A gantry's carriage hangs on its bridge by four grooved rollers, and each needs a holder on the carriage plate. The roller is 42 mm across, and its inner ring is 24 mm long. Its axis stands square to the plate, and its middle lies 50 mm from it. The V rail's edge is 16 mm from the axis, and its flanks slope at 45°.

The roller turns on an eccentric pin that shifts it 0.75 mm either way. The pin is 10 mm thick at the plate's end and 15 mm at the outer end, and must lock once set. An M6 screw through the pin into the plate clamps the roller's inner ring on the holder. A rail wiper with two M4 screws, 13 mm apart and 9 mm from the axis toward the rail, goes on one end, left or right. In a crash the rail pushes the roller away with 11 kN, or pulls it off the plate with 10 kN. 200 a year.

An 11 kN push, 50 mm from the plate, is too much for a pin held at one end, so the holder is a fork with a bore in each cheek: 10 mm near the plate and 15 mm outside. It is milled from a 6061 block, as 200 a year would not repay a casting tool.

The slot is 49 × 24.5 mm, which clears the roller at every setting of the pin. It opens toward the rail, and a 4 mm wall closes its back. The foot stops 2 mm short of the rail.

Two 9 mm holes, 62 mm apart, take M8 fit bolts, whose shanks also locate the housing, so no dowels are needed. When the push tips the housing over its back edge, 25 mm away, each bolt holds about 11 kN. The pull off the plate loads them more: it comes through a 45° flank of the V, so it also pushes the roller away with 10 kN. The two forces act about 46 and 54 mm from the back edge, and each bolt holds 10 × (46 + 54) / (2 × 25) = 20 kN. The bolts must be of class 8.8, whose proof load of 21 kN leaves little to spare.

An M6 set screw in the outer cheek locks the pin. Both ends have wiper threads, so one part serves either hand.

CAD program (build123d, mm):

```python
"""Y roller housing."""

from functools import cache
from build123d import *

X, Y, Z = Vector(1, 0, 0), Vector(0, 1, 0), Vector(0, 0, 1)
SIDES = (-1, 1)
LOW = (Align.CENTER, Align.CENTER, Align.MIN)
PITCH = {4: 0.7, 5: 0.8, 6: 1, 8: 1.25, 10: 1.5, 12: 1.75, 16: 2, 20: 2.5, 25: 1.5, 36: 1.5}
TAP_DRILL = {4: 3.3, 5: 4.2, 6: 5, 8: 6.8, 10: 8.5, 12: 10.2, 16: 14, 20: 17.5}
RUN_OUT = 3  # pitches of drilled hole under a blind thread
LEAD_IN = 0.5
RING_W = 24
HOUSING_L, HOUSING_FOOT, HOUSING_KNEE, HOUSING_CROWN, HOUSING_TOP, HOUSING_R = 76, 14, 10, 54, 27, 2
LONG_REACH = 50
CHEEK = 12
FORK_L, FORK_W, FORK_TOP, FORK_R = 49, 24.5, 23, 5.5
HOUSING_HOLES = [(side * 31, 2) for side in SIDES]
FIT_D = 9
PIN_D = 15
PIN_END_D = 10
WIPER_SCREW_Y = -9
WIPER_PITCH = 13
WIPER_THREAD = 8


def frame(origin, z=Z, x=None):
    """A place whose own z, and x if it matters, point as given."""
    return Location(Plane(origin=origin, z_dir=z, x_dir=x))


def tapped(d, depth):
    """A blind tapped hole at each current location."""
    CounterBoreHole(TAP_DRILL[d] / 2, d / 2, depth, depth + RUN_OUT * PITCH[d])


def disc(d, z0, z1, mode=Mode.ADD):
    """A round step from z0 to z1 at each current location."""
    with Locations((0, 0, z0)):
        Cylinder(d / 2, z1 - z0, align=LOW, mode=mode)


def bore(d, z0, z1):
    disc(d, z0, z1, Mode.SUBTRACT)


def rims(builder, d, *heights):
    """The round edges of diameter d at those heights."""
    return [e for e in builder.edges().filter_by(GeomType.CIRCLE) if abs(e.radius - d / 2) < 1e-3 and any(abs(e.arc_center.Z - z) < 1e-3 for z in heights)]


def housing_height(reach):
    return reach + RING_W / 2 + CHEEK


def fork_centre(reach):
    """The roller's inner ring is clamped on the inner cheek, so the fork's play lies at the outer one."""
    return reach + (FORK_W - RING_W) / 2


def roller_housing(reach):
    """A fork that stands on its plate and holds the roller at that reach from it; the rail lies toward -y."""
    half, top = HOUSING_L / 2, housing_height(reach)
    with BuildPart() as housing:
        with BuildSketch() as outline:
            Polygon((-half, -HOUSING_FOOT), (half, -HOUSING_FOOT), (half, HOUSING_KNEE), (HOUSING_CROWN / 2, HOUSING_TOP),
                    (-HOUSING_CROWN / 2, HOUSING_TOP), (-half, HOUSING_KNEE), align=None)
            fillet(outline.vertices(), HOUSING_R)
        extrude(amount=top)
        with BuildSketch(Plane.XZ.offset(HOUSING_FOOT)):
            with Locations((0, fork_centre(reach))):
                RectangleRounded(FORK_L, FORK_W, FORK_R)
        extrude(amount=-HOUSING_FOOT - FORK_TOP, mode=Mode.SUBTRACT)
        chamfer(housing.faces().sort_by(Axis.Y)[0].inner_wires()[0].edges(), LEAD_IN)
        bore(PIN_D, reach, top)
        bore(PIN_END_D, 0, reach)
        chamfer(rims(housing, PIN_D, top), LEAD_IN)
        with Locations(*HOUSING_HOLES):
            Hole(FIT_D / 2)
        chamfer(rims(housing, FIT_D, top), LEAD_IN)
        with Locations(frame((0, HOUSING_TOP, top - CHEEK / 2), Y)):
            Hole(6 / 2, HOUSING_TOP)
        with Locations(*[frame((end * half, WIPER_SCREW_Y, reach + side * WIPER_PITCH / 2), X * end) for end in SIDES for side in SIDES]):
            tapped(4, WIPER_THREAD)
    return housing.part


@cache
def make_long_roller_housing():
    return roller_housing(LONG_REACH)


result = make_long_roller_housing()
```
